- Rear shell of a toy robot's head. Datum: head centre on the seam plane; x sideways, y up, z forward.
- Front shell meets it at z = 0. The seam outline is a rounded box of half-width 30.3 mm from y = −20.5 to 26.2, cut flat at x = ±28.1. It brings tongues 0.95 mm thick and 1.2 mm long, 1.15 mm inside the outline at its four corners (beyond x = ±11.5 below y = −13, and beyond x = ±20.5 above y = 14.5), and four 4.4 mm bosses reaching z = −0.8 at (±19, 11.2) and (±17, −12), for 2 mm thread-forming screws.
- Ears: a 17.4 mm spool at y = 1 in each cheek, with a groove 2.6 mm wide.
- Neck: a 16 mm square post through the floor, half of it in this shell. Above the floor it has a lug on each side, out to x = ±10.4 and z = ±3, with its underside at y = −18.
- Crown panel: half-width 12 mm at y = 11, widening to 16.4 at y = 18.5 and running over the top. Its tabs lie at x = 14.6 to 19.4, y = 18.2 to 19.7, z = ±3.5, and must be held down.
- Cables inside need room back to z = −18.
- The 590 g robot is lifted by its head. Outside surface fully in view.
- 30,000 a year.

Closing this shell should trap the ears, the neck and the crown panel, so that four screws hold the whole head. It is an injection moulding in ABS with a 2.2 mm wall, drawn straight back, and every notch is open at the seam so that no slide is needed.

Half-round notches of 17.6 mm close on the ear spools; the wall has 0.4 mm of play in their grooves. A notch 16.1 mm wide and 8.1 mm deep takes the neck's square, and the floor beside it catches the post's two lugs when the robot is lifted. Over each panel tab is a roof with 0.1 mm of play, and a stop at the tab's end. Each roof and its stop are one rib 1.2 mm wide, at x = 17.6 to 18.8 on either side. Solid blocks over the tabs, about 4 mm wide, would thicken the 2.2 mm wall to over 5 mm and leave sink marks outside, beside the panel.

The screws go in from behind, down 4.4 mm wells in 6.6 mm bosses, so the face stays clean. Each well ends in a 1.5 mm floor for the screw head, and the front boss's tip sits in a counterbore that lines the halves up. A 1.4 mm deep rebate takes the tongues and keeps the seam flush at the four corners. The back bulges to 27.5 mm, well clear of the cables.

The model, in build123d:

```python
"""Head back."""

import math
from bisect import bisect
from functools import cache
from itertools import accumulate
from build123d import *

SIDES = (1, -1)  # left and right, outer and inner, or front and back


def oblong(x0, x1, y0, y1, r=0):
    (x0, x1), (y0, y1) = sorted((x0, x1)), sorted((y0, y1))
    return [(x0, y0, r), (x1, y0, r), (x1, y1, r), (x0, y1, r)]


def paired(half):
    """The right half of an outline, from the bottom up, with its mirror image."""
    return half + [(-x, y, r) for x, y, r in reversed(half) if x]


def both(*points):
    """Each point, and its mirror image across x = 0."""
    return [(s * x, y) for x, y in points for s in SIDES]


RIB_DRAFT = 0.7
PIN_DRAFT = 0.55
PILLOW_LEAN = 0.025
BODY_WALL = 2.2
FIT = 0.1  # play a side round what lies still
CLEAR_D = 2.3
WELL_D = 4.4
BOSS_D, WELL_BOSS_D, WELL_FLOOR, SPIGOT = 4.4, 6.6, 1.5, 0.8
LIP_H = 1.2
HEAD = dict(half=30.3, low=-20.5, high=26.2, n=(3.6, 2.7))
HEAD_SIDES = {1: dict(depth=25.3, full=(2.8, 2.9), brow=(2.8, 2.9)), -1: dict(depth=-27.5, full=(2.8, 2.9), brow=(2.8, 2.9))}
CHEEK = 28.1
EAR_Y = 1
EAR_CENTRE_D = 17.4
BROW = paired([(12, 11, 4.5), (16.4, 18.5, 8), (16.1, 35, 0)])
BROW_TAB, BROW_TAB_Y, BROW_TAB_HALF = (14.6, 19.4), (18.2, 19.7), 3.5
TAB_RIB = (17.6, 18.8)  # narrow, so that the wall doesn't sink outside
HEAD_SCREWS, HEAD_SEAT = both((19, 11.2), (17, -12)), -SPIGOT
NECK_TUBE = 16


def inset(corners, by):
    """Corners (x, y, radius), counter-clockwise, with every side moved inward."""
    out = []
    for a, b, c in zip(corners[-1:] + corners[:-1], corners, corners[1:] + corners[:1]):
        p, q = Vector(b[0] - a[0], b[1] - a[1]).normalized(), Vector(c[0] - b[0], c[1] - b[1]).normalized()
        move = Vector(-p.Y - q.Y, p.X + q.X) * (by / (1 + p.dot(q)))
        out.append((b[0] + move.X, b[1] + move.Y, b[2] and max(b[2] - by * math.copysign(1, p.cross(q).Z), 0.3)))
    return out


def outline(corners):
    """A closed wire of lines and tangent arcs."""
    turns = []
    for a, b, c in zip(corners[-1:] + corners[:-1], corners, corners[1:] + corners[:1]):
        p, q = Vector(b[0] - a[0], b[1] - a[1]), Vector(c[0] - b[0], c[1] - b[1])
        turns.append((Vector(*b[:2]), p.normalized(), q.normalized(), p.length, b[2] * math.tan(math.radians(p.get_angle(q)) / 2)))
    room = [min(1, 0.97 * t[3] / max(s[4] + t[4], 1e-9)) for s, t in zip(turns[-1:] + turns[:-1], turns)]
    ends, edges = [], []
    for k, (at, p, q, _, tangent) in enumerate(turns):
        reach = tangent * min(room[k], room[(k + 1) % len(room)])
        ends.append((at - p * reach, at + q * reach, p))
    for (a, b, way), following in zip(ends, ends[1:] + ends[:1]):
        edges += ([Edge.make_tangent_arc(a, way, b)] if a != b else []) + [Edge.make_line(b, following[0])]
    return Wire(edges)


def slab(corners, z0, z1, draft=RIB_DRAFT):
    """The outline at z0, which grows by the draft toward z1."""
    if not draft:
        return Solid.extrude(Face(Pos(Z=z0) * outline(corners)), (0, 0, z1 - z0))
    grown = inset(corners, -abs(z1 - z0) * math.tan(math.radians(draft)))
    return Solid.make_loft([Pos(Z=z0) * outline(corners), Pos(Z=z1) * outline(grown)], ruled=True)


def post(at, d, z0, z1, draft=RIB_DRAFT):
    """A round of diameter d at z0, which grows by the draft toward z1."""
    base = Plane((*at, z0), x_dir=(0.6, 0.8, 0), z_dir=(0, 0, z1 - z0))
    if not draft:
        return Solid.make_cylinder(d / 2, abs(z1 - z0), base)
    return Solid.make_cone(d / 2, d / 2 + abs(z1 - z0) * math.tan(math.radians(draft)), abs(z1 - z0), base)


def quarter(full, steps, last=1.0):
    """Points (inward, upward) at even steps along a quarter of a superellipse; full: its two exponents."""
    angles = (math.pi / 2 * (k / 400) ** 2 * (3 - k / 200) for k in range(400))
    fine = [(1 - math.cos(t) ** (2 / full[0]), math.sin(t) ** (2 / full[1])) for t in angles] + [(1, 1)]
    fine = [p for p in fine if p[0] <= last]
    run = [0, *accumulate(math.dist(a, b) for a, b in zip(fine, fine[1:]))]
    spots = [(min(bisect(run, s := run[-1] * k / steps), len(run) - 1), s) for k in range(steps + 1)]
    return [tuple(a + (b - a) * (s - run[i - 1]) / (run[i] - run[i - 1]) for a, b in zip(fine[i - 1], fine[i])) for i, s in spots]


def oval(half, low, high, n, z=0.0):
    """A closed superellipse, half wide and from low to high, with exponents n = (below, above)."""
    points = []
    for sx, reach, power, way in ((1, low, n[0], -1), (1, high, n[1], 1), (-1, high, n[1], -1), (-1, low, n[0], 1)):
        points += [Vector(sx * half * (1 - a), reach * b, z) for a, b in quarter((power, power), 7)[::way][:-1]]
    return Wire([Edge.make_spline(points, periodic=True, parameters=list(range(len(points) + 1)))])


def pillow(half, low, high, n, depth, full, brow, wall=0.0):
    """Half of a rounded body, lofted through ovals from z = 0 to depth. full: the exponents of its sides along z; brow: those of its top."""
    side, sections = math.copysign(1, depth), []
    for inward, upward in quarter(brow, 12, 0.85):
        lean = 1 - PILLOW_LEAN * upward
        f, top = (1 - upward ** full[1]) ** (1 / full[0]) * lean, (1 - inward) * lean
        sections.append(oval((half - wall) * f, (low + wall) * f, (high - wall) * top, n, side * (abs(depth) - wall) * upward))
    return Solid.make_loft(sections)


def well_holes(points, seat, out):
    """Screw wells that open at out: the other boss's tip sits in a counterbore at seat."""
    s = math.copysign(1, out - seat)
    return [hole for p in points for hole in (post(p, WELL_D, seat + s * WELL_FLOOR, out), post(p, CLEAR_D, seat, seat + s * WELL_FLOOR, 0),
                                             post(p, BOSS_D + 2 * FIT, seat, seat - s * 2 * SPIGOT, 0))]


def along_x(shape):
    return Rot(Y=90) * shape


def seam_lip(form, side):
    """The tongue on a front shell's rim, or the rebate for it in the back shell's."""
    rim = lambda by: Face(oval(form["half"] - by, form["low"] + by, form["high"] - by, form["n"]))
    play = FIT * (side < 0)
    return Solid.extrude(rim(1.15 - play) - rim(BODY_WALL - 0.1 + 3 * play), (0, 0, -LIP_H - 2 * play))


@cache
def head_skin(side, wall=0.0):
    return pillow(**HEAD, **HEAD_SIDES[side], wall=wall)


def head_body(side, wall=0.0):
    return head_skin(side, wall) & slab(oblong(wall - CHEEK, CHEEK - wall, -40, 40), 0, side * 35, -PIN_DRAFT)


def brow_opening(side):
    return slab(inset(BROW, -FIT), 0, side * 35, PIN_DRAFT)


def head_notches(side):
    """For the ears and the neck post."""
    ears = [along_x(post((0, EAR_Y), EAR_CENTRE_D + 2 * FIT, s * (CHEEK - BODY_WALL - 1), s * (CHEEK + 1), 0)) for s in SIDES]
    return [*ears, slab(oblong(-NECK_TUBE / 2 - 0.05, NECK_TUBE / 2 + 0.05, HEAD["low"] - 1, HEAD["low"] + 4), side * (NECK_TUBE / 2 + FIT), 0)]


def head_lip(side):
    grow = 0.3 * (side < 0)
    spans = [slab(oblong(s * (x0 - grow), s * 40, y0 - grow, y1 + grow), -3, 3, 0) for s in SIDES for x0, y0, y1 in ((11.5, -30, -13), (20.5, 14.5, 30))]
    return list(seam_lip(HEAD, side).intersect(Compound(spans)).solids())


def tab_seats(side):
    """A rib over each tab of the crown panel: a roof, and a stop at the tab's end."""
    return [slab(oblong(s * TAB_RIB[0], s * TAB_RIB[1], y, 30), side * z, side * 35) for s in SIDES for y, z in ((BROW_TAB_Y[1] + FIT, 0), (BROW_TAB_Y[0], BROW_TAB_HALF + FIT))]


with BuildPart() as shell:
    add(head_body(-1))
    add([head_body(-1, BODY_WALL).cut(*tab_seats(-1), *(post(p, WELL_BOSS_D, 0, -35) for p in HEAD_SCREWS)), *head_lip(-1)], mode=Mode.SUBTRACT)
    add([brow_opening(-1), *head_notches(-1), *well_holes(HEAD_SCREWS, HEAD_SEAT, -35)], mode=Mode.SUBTRACT)

result = shell.part
```
